- A battery tray must hold packs of slightly different lengths without rattle. This piece takes up the difference at one end.
- Datum: the pocket's end wall, at floor level.
- Pocket: 144 mm long, 49 wide, with walls 9 mm high.
- Fixing: glued to the end wall, so that a pack doesn't drag it along.
- Packs: 135 to 139 mm long, 47 wide, 25 high, 410 g. They are pushed in from above by hand, several times a day.
- The gap left at the end is therefore 5 to 9 mm.
- Vehicle acceleration along the gap, in bends: up to 3.1 m/s², which makes 1.3 N.
- Some damp; room temperature.
- One a year.

The gap varies by 4 mm, so the piece must be soft, and still press on the shortest pack. Foam 10 mm thick does both: a 135 mm pack squeezes it by 1 mm, and a 139 mm pack by half. A thickness of 9 mm would only touch the shortest pack, without pressing on it. Foam that stays squeezed by half slowly takes a set, and a loss of 1 mm is enough to leave the shortest pack loose. So a long pack isn't stored in the tray, and a pad that has shrunk to 9 mm is replaced.

Closed-cell foam is chosen because it doesn't soak up water. For one piece, it is simply cut from sheet to 47 x 9 mm. The width matches the pack and leaves 1 mm a side in the pocket. The height matches the wall, so all of the foam is backed and none folds over the top when a pack goes in. The corners have a 1 mm radius.

The part in OpenSCAD (millimetres):

```openscad
// Battery pad. z = 0 on the pocket's end wall, and z runs toward the pack.
// y is the pad's height, with y = 0 at its middle, 4.5 above the pocket's floor.

$fn = 96;

BATTERY_SIZE = [47, 135, 25];
TRAY_WALL = 9;
PAD_T = 10;
CORNER_R = 1;

// A box centred on the z axis, with its upright edges rounded.
module block(size, radius) {
    linear_extrude(size.z)
        offset(r = radius)
            square([size.x - 2 * radius, size.y - 2 * radius], center = true);
}

block([BATTERY_SIZE.x, TRAY_WALL, PAD_T], CORNER_R);
```
